The right leg of a walking toy needs the inner half of its thigh, which joins the hip to the foot and closes against an outer half; 100,000 a year, indoors. From the hip's axis in the seam plane (rearward, up), a hollow 15 mm hip journal ends 12.85 mm inward with two screw holes at 5.1 mm radius on a line 70.7° up from rearward, two 2.75 mm sockets on the crossing line and a wire way in its middle, and turns the thigh with up to 0.7 N m in mid stride, and more near the stride's ends if the leg is held. The foot pivots 7.6° each way on a 6 mm trunnion at (12, -39), 13 to 16.2 mm inward; its collar, 6.5 mm inward with its top 25 mm below the hip's axis in mid stride, and its ankle post, 13 mm inward, stand inside the thigh from below; a moving link, 11 mm wide, passes 10.3 mm inward from (-21, -29) to (-33, 10); the outer half has screw bosses at (-36.5, -7.5), (9, 23), (18, -6) and (-13, -15); and a two-way plug socket, 4.4 by 5.6 mm, must be held at (-6.1, 2.2).

The link decides the shape. Beside it the shell may come no further than 10.3 mm inward, so its flat side stops at 10 mm, and only a 22 mm pad at the hip and a lobe at the ankle stand further out.

The pad meets the journal. Two screws clamp it, and two 2.6 mm pegs enter the journal's sockets and carry the turning load: 0.7 / (2 × 0.0051) = 69 N each in mid stride, or 13 MPa in shear. A leg held near the ends of its stride loads them more, which needs a test. A 5.6 mm hole between them lets the foot motor's wires and their plug through.

At the ankle the lobe is 2.8 mm thick, for a longer bearing, with a 6.25 mm hole for the trunnion. Four tubes take the screws from this hidden side and receive the ends of the outer half's bosses, to line the halves up. The bosses reach only 1 mm past the seam, and the cut for the seam's lip is 1.4 mm deep: tubes shortened by it would miss them by 0.4 mm. So the cut spares the tubes, and each runs on to the seam plane, with a recess 4.55 mm wide and 1 mm deep for the boss's end. A groove along the seam takes a lip, and a small holder keeps the plug socket.

ABS is moulded with walls of about 2 mm, parted at the seam.

The part in CadQuery (millimetres):

```python
"""Right thigh inner. x is inward from the seam plane, y rearward and z up; the hip's axis is at y 118, z 67. The left one is drawn first, with x outward, and mirrored."""

import math
import cadquery as cq

HIP = (118, 67)
ANKLE = (130, 28)
WALL = 2
DRAFT = 1
PLAY = 0.25
GLUE = 0.06  # gap of a cemented seat
LIP_H, SPIGOT = 1.2, 1  # lapped edge; a boss's end stands so far past the seam
CLEAR_D, HEAD_ROOM_D, BOSS_D, TUBE_D, SEAT = 2.4, 4.6, 4.4, 6.8, 2  # SEAT: what lies under a head
THIGH_SEAM = [(79.5, 45), (74, 61), (82, 77), (99, 92.5), (116, 98.5), (132.5, 99.5), (141, 90), (146, 72), (143, 58), (136, 48), (113, 36.5), (86, 38.5)]
THIGH_OUT = [
    [(5, 80.5, 45), (6, 75, 60.7), (6.5, 82.6, 76.5), (7.5, 99.4, 91.9), (8, 116, 97.9), (8.7, 132.2, 99), (8, 140.4, 89.6), (8, 145.4, 72), (8, 142.4, 58.3), (8, 135.6, 48.5), (9, 113, 37), (8, 86.8, 39)],
    [(10.5, 84, 47), (11, 78.5, 59.5), (13, 87, 75), (14.5, 101, 87.5), (15, 116, 92.5), (15, 128.5, 93.5), (14, 135.5, 86), (14, 140, 72), (13.5, 138, 60), (13, 131, 52), (13.5, 111.5, 39.5), (12, 89, 41)],
    [(15.3, 95.5, 53.5), (15.8, 92, 61.5), (16.4, 97, 73), (17, 105.5, 82), (17.2, 116, 86), (17.2, 125.5, 86), (16.8, 131.5, 80.5), (16.8, 135, 71), (16.6, 133.5, 62), (16.3, 128, 55.5), (16.4, 114, 47), (15.8, 99.5, 48.5)],
    [(18, 107, 60), (18, 105, 65), (18, 106.5, 72), (18, 110.5, 77), (18, 116.5, 79.5), (18, 123, 78.5), (18, 127.5, 75), (18, 130.5, 69), (18, 129.5, 63), (18, 125.5, 58), (18, 117, 54.5), (18, 110.5, 56.5)]]
THIGH_IN = [
    [(-7, 80.2, 45.2), (-7, 74.7, 61), (-7, 82.5, 76.7), (-7, 99.3, 92.1), (-7, 116, 98), (-7, 132.2, 99), (-7, 140.5, 89.7), (-7, 145.5, 72), (-7, 142.5, 58.2), (-7, 135.7, 48.4), (-7, 113, 37), (-7, 86.3, 39)],
    [(-10, 82.2, 46.2), (-10, 77, 61), (-10, 84.3, 75.3), (-10, 100.3, 90), (-10, 116.3, 95.7), (-10, 131.2, 96.7), (-10, 138.4, 88.6), (-10, 143.2, 72), (-10, 140.4, 59.2), (-10, 134.2, 50.2), (-10, 112.5, 39.2), (-10, 87.4, 41.2)]]
THIGH_CORNERS = (0, 1, 5, 9, 10, 11)
SHIN = [(112.5, 36.8), (121.5, 32), [123.4, 21.4], (136.6, 21.4), [139.3, 28], (136.6, 34.6), (134.5, 40), (138, 44)]
SHIN_TOP = {1: [(136.5, 52), (124, 56), (111, 50)], -1: [(134, 48), (124, 48.5), (111.5, 46)]}
SHIN_X, LOBE = 16.1, 2.8
COLLAR_X = 6.5
CRANK_AT = (128, 95.5)
TRUNNION_D = 6
THIGH_SCREWS = [(81.5, 59.5), (127, 90), (136, 61), (105, 52)]
THIGH_MOUTH = [(80, 30), (81.5, 44), (83, 47.5), (115.5, 43), (115.5, 30)]
ANKLE_MOUTH = [(112, 14), (112, 38.5), (124, 41), [135.5, 39.3], (142.5, 30), (142.5, 14)]
HIP_PAD_D = 22
HIP_PAD_X = -12.85
HIP_BOLT_R = 5.1
HIP_KEY_D = 2.6
WIRE_WAY_D = 5.6
HIP_SOCKET = (4.4, 5.6)
HIP_SOCKET_R = 6.5
HIP_SOCKET_X = -4


def poles(points, spots):
    """The poles of the Bezier curve that passes through the points at those parameters."""
    n, points = len(points) - 1, list(points)
    rows = [[math.comb(n, k) * t ** k * (1 - t) ** (n - k) for k in range(n + 1)] for t in spots]
    for i in range(n + 1):
        for j in range(n + 1):
            if j != i:
                f = rows[j][i] / rows[i][i]
                rows[j], points[j] = [a - f * b for a, b in zip(rows[j], rows[i])], points[j] - points[i] * f
    return [p * (1 / rows[i][i]) for i, p in enumerate(points)]


def spacing(lines):
    """Parameters from 0 to 1 that suit all these lines of points."""
    steps = [sum((line[k + 1] - line[k]).Length for line in lines) for k in range(len(lines[0]) - 1)]
    return [sum(steps[:k]) / sum(steps) for k in range(len(steps) + 1)]


def bezier_at(curve, t):
    """The point of a Bezier curve at t, and the curve's direction there."""
    while len(curve) > 2:
        curve = [p * (1 - t) + q * t for p, q in zip(curve, curve[1:])]
    p, q = curve
    return p * (1 - t) + q * t, q - p


def normal_at(sheet, u, v):
    """The normal of the Bezier surface with those rows of poles."""
    along_u = bezier_at([bezier_at(row, v)[0] for row in sheet], u)[1]
    along_v = bezier_at([bezier_at(column, u)[0] for column in zip(*sheet)], v)[1]
    return along_u.cross(along_v).normalized()


def facets(net, corners, creases):
    """The poles of each curved facet's edges, ring by ring, and the normals that meet at each point."""
    n, stops = len(net[0]), [0, *creases, len(net) - 1]
    strips, normals = [], {}
    for a, b in zip(corners, [*corners[1:], corners[0] + n]):
        columns = [k % n for k in range(a, b + 1)]
        across = spacing([[ring[k] for k in columns] for ring in net])
        curves = [poles([ring[k] for k in columns], across) for ring in net]
        strips.append(curves)
        for low, high in zip(stops, stops[1:]):
            along = spacing(list(zip(*net[low:high + 1])))
            sheet = [poles(line, along) for line in zip(*curves[low:high + 1])]
            for k, u in zip(columns, across):
                for i, v in enumerate(along, low):
                    normals.setdefault((i, k), []).append(normal_at(sheet, u, v))
    return strips, normals


def pod_strips(rings, corners, creases, wall=0):
    """The facets through rings of points, smooth but for the corners round a ring and the rings that are creases; the first and last ring are flat.
    With wall, those of the room inside, which reaches the first ring."""
    net = [[cq.Vector(*p) for p in ring] for ring in rings]
    strips, normals = facets(net, corners, creases)
    if wall:
        last = len(net) - 1
        middles = [sum(ring, cq.Vector()) * (1 / len(ring)) for ring in net]
        inward = math.copysign(1, sum(ways[0].dot(middles[i] - net[i][k]) for (i, k), ways in normals.items()))
        for (i, k), ways in normals.items():
            ways, moved = [w * inward for w in ways], cq.Vector()
            free = ways
            if i in (0, last):  # a point of a flat end moves within that end
                up = cq.Vector(math.copysign(1, middles[last - i].x - middles[i].x), 0, 0)
                moved = up * (wall if i else 0)
                free = [w - up * w.dot(up) for w in ways]
            for _ in range(12):
                moved = moved + sum((f * (wall - w.dot(moved)) for w, f in zip(ways, free)), cq.Vector()) * (1 / len(ways))
            net[i][k] = net[i][k] + moved
        strips = facets(net, corners, creases)[0]
    return strips


def rim(strips, end):
    """The first (0) or last (-1) ring as a wire."""
    return cq.Wire.assembleEdges([cq.Edge.makeBezier(curves[end]) for curves in strips])


def pod(strips):
    """A solid whose facets run straight from ring to ring."""
    faces = [cq.Face.makeFromWires(rim(strips, end)) for end in (0, -1)]
    for curves in strips:
        edges = [cq.Edge.makeBezier(curve) for curve in curves]
        faces += [cq.Face.makeRuledSurface(a, b) for a, b in zip(edges, edges[1:])]
    return cq.Solid.makeSolid(cq.Shell.makeShell(faces))


def strokes(points):
    """The edges through corners (a, b); a point in square brackets lies on an arc between its neighbours."""
    edges, ring = [], [cq.Vector(*p) for p in [*points, points[0]]]
    kinds = [*points, points[0]]
    for k, p in enumerate(points):
        if isinstance(p, list):
            edges.append(cq.Edge.makeThreePointArc(ring[k - 1], ring[k], ring[k + 1]))
        elif not isinstance(kinds[k + 1], list):
            edges.append(cq.Edge.makeLine(ring[k], ring[k + 1]))
    return edges


def outline(points, on, height):
    place = cq.Plane.named(on).location * cq.Location(cq.Vector(0, 0, height))
    return cq.Wire.assembleEdges(strokes(points)).moved(place)


def inset(points, by):
    """The same outline, smaller by so much all round."""
    edges, out = strokes(points), []
    turn = math.copysign(1, sum(p[0] * q[1] - q[0] * p[1] for p, q in zip(points, [*points[1:], points[0]])))

    def inward(edge, t):
        return cq.Vector(0, 0, turn).cross(edge.tangentAt(t))

    k = -1
    for p in points:
        if isinstance(p, list):
            way = (edges[k].arcCenter() - cq.Vector(*p)).normalized()
            way = way * math.copysign(1, way.dot(inward(edges[k], 0.5)))
        else:
            k += 1
            a, b = inward(edges[k - 1], 1), inward(edges[k], 0)
            way = (a + b) * (1 / (1 + a.dot(b)))
        out.append(type(p)((p[0] + way.x * by, p[1] + way.y * by)))
    return out


def slab(points, start, end, on="YZ", wall=0, draft=DRAFT):
    """The outline, less wall all round, drawn along the plane's normal from start, where it has its size, to end."""
    lean = abs(end - start) * math.tan(math.radians(draft))
    return cq.Solid.makeLoft([outline(inset(points, wall + more), on, h) for h, more in ((start, 0), (end, lean))], True)


def peg(at, d, start, end, draft=DRAFT):
    """A round post or hole along x, d across at start; it narrows toward end by the draft."""
    base, way = cq.Vector(start, *at), cq.Vector(math.copysign(1, end - start), 0, 0)
    high = abs(end - start)
    if not draft:
        return cq.Solid.makeCylinder(d / 2, high, base, way)
    return cq.Solid.makeCone(d / 2, d / 2 - high * math.tan(math.radians(draft)), high, base, way)


def drill(at, d, start, end):
    return peg(at, d, start, end, 0)


def post(at, d, start, end):
    """A boss that is d across at its free end, start, and widens toward the wall."""
    return peg(at, d, start, end, -0.6)


def oblong(a0, a1, b0, b1):
    return [(a0, b0), (a1, b0), (a1, b1), (a0, b1)]


def about(middle, width):
    return middle - width / 2, middle + width / 2


def polar(at, radius, angle):
    return at[0] + radius * math.cos(math.radians(angle)), at[1] + radius * math.sin(math.radians(angle))


def bearing(a, b):
    """The angle of the line from a to b."""
    return math.degrees(math.atan2(b[1] - a[1], b[0] - a[0]))


def cut(body, shapes):
    for shape in shapes:
        body = body.cut(shape)
    return body


def thigh_body(wall=0):
    """The inner shell's body or, with wall, the room inside it."""
    rings = [[(0, *p) for p in THIGH_SEAM], *THIGH_IN]
    return (
        cq.Workplane(obj=pod(pod_strips(rings, THIGH_CORNERS, (1,), wall * 1.12)))
        .union(slab(SHIN + SHIN_TOP[-1], 0, -(SHIN_X - wall * LOBE / WALL), wall=wall))
        .union(peg(HIP, HIP_PAD_D - 2 * wall, -5, HIP_PAD_X + wall))
    )


CRANK_ANGLE = bearing(HIP, CRANK_AT)  # the line of the journal's screws: it points from the hip to the shaft of the crank that swings the leg, here at mid stride
HIP_SOCKET_AT = polar(HIP, HIP_SOCKET_R, CRANK_ANGLE + 90)


def screw_tubes(places):
    """For the shell that the screws enter: the tubes, and the holes in them."""
    tubes = [post(at, TUBE_D, 0, -34) for at in places]
    holes = [shape for at in places for shape in (drill(at, BOSS_D + 0.15, 1, -SPIGOT), drill(at, CLEAR_D, 0, -34),
                                                  post(at, HEAD_ROOM_D, -(SPIGOT + SEAT), -34))]
    return tubes, holes


def seam_slab(wall, depth):
    """The outer shell's section in the seam plane, less wall, drawn along x."""
    rings = [[(0, *p) for p in THIGH_SEAM], *THIGH_OUT]
    thigh = rim(pod_strips(rings, THIGH_CORNERS, (1, 2), wall * 1.12), 0)
    shin = outline(inset(SHIN + SHIN_TOP[1], wall), "YZ", 0)
    thigh, shin = [cq.Solid.extrudeLinear(wire, [], cq.Vector(depth, 0, 0)) for wire in (thigh, shin)]
    return cq.Workplane(obj=thigh).union(shin)


def hip_pattern(turn):
    return [polar(HIP, way * HIP_BOLT_R, CRANK_ANGLE + turn) for way in (1, -1)]


def thigh_mouth():
    """The opening through which the foot's collar and ankle post stand."""
    return [slab(THIGH_MOUTH, 2, -(COLLAR_X + 0.5)), slab(ANKLE_MOUTH, 2, -(SHIN_X - LOBE + 0.02))]


def socket_holder():
    """It stands on the inner shell, behind the hip lens, and the leads leave it by a slot."""
    place = cq.Plane((0, *HIP_SOCKET_AT), (0, *polar((0, 0), 1, CRANK_ANGLE + 90)), (1, 0, 0)).location
    (deep, wide), top = HIP_SOCKET, HIP_SOCKET_X + 3
    seat = oblong(*about(0, deep), *about(0, wide))
    socket = cq.Workplane("XY").workplane(offset=HIP_SOCKET_X).rect(deep + 2 * GLUE, wide + 2 * GLUE).extrude(top + 1 - HIP_SOCKET_X)
    holder = (
        cq.Workplane(obj=slab(seat, top, HIP_PAD_X + 1, "XY", -1.05, -0.55))
        .cut(socket)
        .cut(slab(oblong(-1.2, deep, *about(0, 3.2)), top + 1, HIP_PAD_X + WALL + 1.5, "XY", draft=0.55))
    )
    return holder.val().moved(place)


def make_left_thigh_inner():
    shell = thigh_body().union(slab([(75.6, 50), (79, 51), (81.5, 45.6), (77.5, 45.6)], 0, -5.5, draft=8))  # knee pad
    posts, holes = screw_tubes(THIGH_SCREWS)
    for at in hip_pattern(90):
        shell = shell.union(drill(at, HIP_KEY_D, HIP_PAD_X + 0.5, HIP_PAD_X - 2.5))
    holes += [drill(HIP, WIRE_WAY_D, -8, -14), *(drill(at, CLEAR_D, -8, -14) for at in hip_pattern(0))]
    shell = shell.cut(cut(seam_slab(WALL / 2 - 0.05, -LIP_H - 0.2), posts))  # room for the lip; the tubes run on to the seam plane
    shell = shell.cut(cut(thigh_body(WALL), posts))
    shell = shell.union(socket_holder())
    return cut(shell, [*holes, *thigh_mouth(), drill(ANKLE, TRUNNION_D + PLAY, 0, -20)])


left = make_left_thigh_inner()

result = left.mirror("YZ")
```
